A cantilever arm's root bracket must be joined to the carriage of the axis below. The carriage offers two narrow pads; the bracket's foot is much longer and runs out to one side. Origin: the carriage's middle; u points along the arm, v along the lower axis, in mm.

- Pads: 12 wide, 130 long, at u = ±79. M6 threads at v = ±20 and ±41; a 5 mm dowel at v = 0 in each. A fixed cover between them lies 3 below their faces.
- Bracket foot: u from -75 to 298, v from -20 to 70, 5 thick. M6 screws at u = -55, 25, 105, 185 and 265, in rows at v = -12 and 62. Dowels at v = -12, u = -15 and 225.
- The bracket can be removed and returned without realignment.
- Moment from the loaded arm: 240 N m about the lower axis.
- 200 a year, indoors.

The two hole patterns overlap, and the bracket's foot covers some of the pad screws. Those M6 heads are therefore sunk 6.5 mm, which puts them 0.5 mm below the surface. The plate goes on first and the bracket over it.

At 15 mm thick it keeps 8.5 mm under the sunk heads, and gives the bracket's M6 screws 15 mm of thread. The pad rows are 158 mm apart, so 240 N m puts about 1,520 N on a row, or 380 N on each of its four screws.

A round hole and a slot locate the plate on the carriage's dowels, so small errors in their spacing do not jam it. Two more dowels, pressed into the top, locate the bracket.

It is milled on both faces from 6061-T6 plate, because it sets how square the arm stands, then anodised. The outline is 386 × 146 mm.

The model, in CadQuery:

```python
"""XY adapter plate. u is x and v is y - 905; the underside lies on the pads at z = 93, and the bracket stands on top at z = 108."""

import math
import cadquery as cq

TAP_SIZE = 6
CLEARANCE = 6.6
COUNTERBORE = 11
DRILL_POINT = 140
LEAD_IN = 0.4
SLIP = 0.02  # added to the width of the dowel slot
PIN_PRESS = 0.02
DOWEL_D, DOWEL_LENGTH, DOWEL_SLOT = 5, 12, 2
X_CENTRE = 905
WING_TOP = 93
PAD_Y = 79
PAD_HOLES = (-41, -20, 20, 41)
ADAPTER_T, ADAPTER_SINK = 15, 6.5
PLATE_X, PLATE_Y = (-88, 298), (840, 986)
ROOT_Y = (901, 959)
ROOT_FOOT = 16
ROOT_SCREWS_X = (-55, 25, 105, 185, 265)
ROOT_DOWELS_X = (-15, 225)

top = WING_TOP + ADAPTER_T
foot_y = (ROOT_Y[0] - ROOT_FOOT / 2, ROOT_Y[1] + ROOT_FOOT / 2)
pad_screws = [(side * PAD_Y, X_CENTRE + x) for x in PAD_HOLES for side in (-1, 1)]
root_screws = [(x, y) for x in ROOT_SCREWS_X for y in foot_y]
slot_width = DOWEL_D + SLIP
lead_width = slot_width + 2 * LEAD_IN

# The workplane is the top of the plate
plate = (
    cq.Workplane("XY", origin=(0, 0, top))
    .moveTo(sum(PLATE_X) / 2, sum(PLATE_Y) / 2)
    .rect(PLATE_X[1] - PLATE_X[0], PLATE_Y[1] - PLATE_Y[0])
    .extrude(-ADAPTER_T)
    .edges("|Z").fillet(1)
    .pushPoints(pad_screws).cboreHole(CLEARANCE, COUNTERBORE, ADAPTER_SINK)
    .pushPoints(root_screws).hole(TAP_SIZE)
)

# A reamed hole for the first dowel of a pair, and for the second a slot that points to it
plate = (
    plate
    .pushPoints([(-PAD_Y, X_CENTRE)]).cskHole(DOWEL_D, DOWEL_D + 2 * LEAD_IN, 90)
    .pushPoints([(PAD_Y, X_CENTRE)]).slot2D(DOWEL_SLOT + slot_width, slot_width).cutThruAll()
    .pushPoints([(PAD_Y, X_CENTRE)]).slot2D(DOWEL_SLOT + lead_width, lead_width).cutBlind(-2 * LEAD_IN, taper=45)
)

# Blind press holes for the bracket's dowels, with the pilot drill's point below
r = (DOWEL_D - PIN_PRESS) / 2
depth = DOWEL_LENGTH / 2
pilot_r = round(2 * r - 0.2, 1) / 2
pilot_depth = depth + 1
press_hole = (
    cq.Workplane("XZ")
    .polyline([
        (0, 0), (r + LEAD_IN, 0), (r, -LEAD_IN), (r, -depth),
        (pilot_r, -depth), (pilot_r, -pilot_depth),
        (0, -pilot_depth - pilot_r / math.tan(math.radians(DRILL_POINT / 2))),
    ])
    .close()
    .revolve(360, (0, 0), (0, 1))
)
for x in ROOT_DOWELS_X:
    plate = plate.cut(press_hole.translate((x, foot_y[0], top)))

result = plate
```
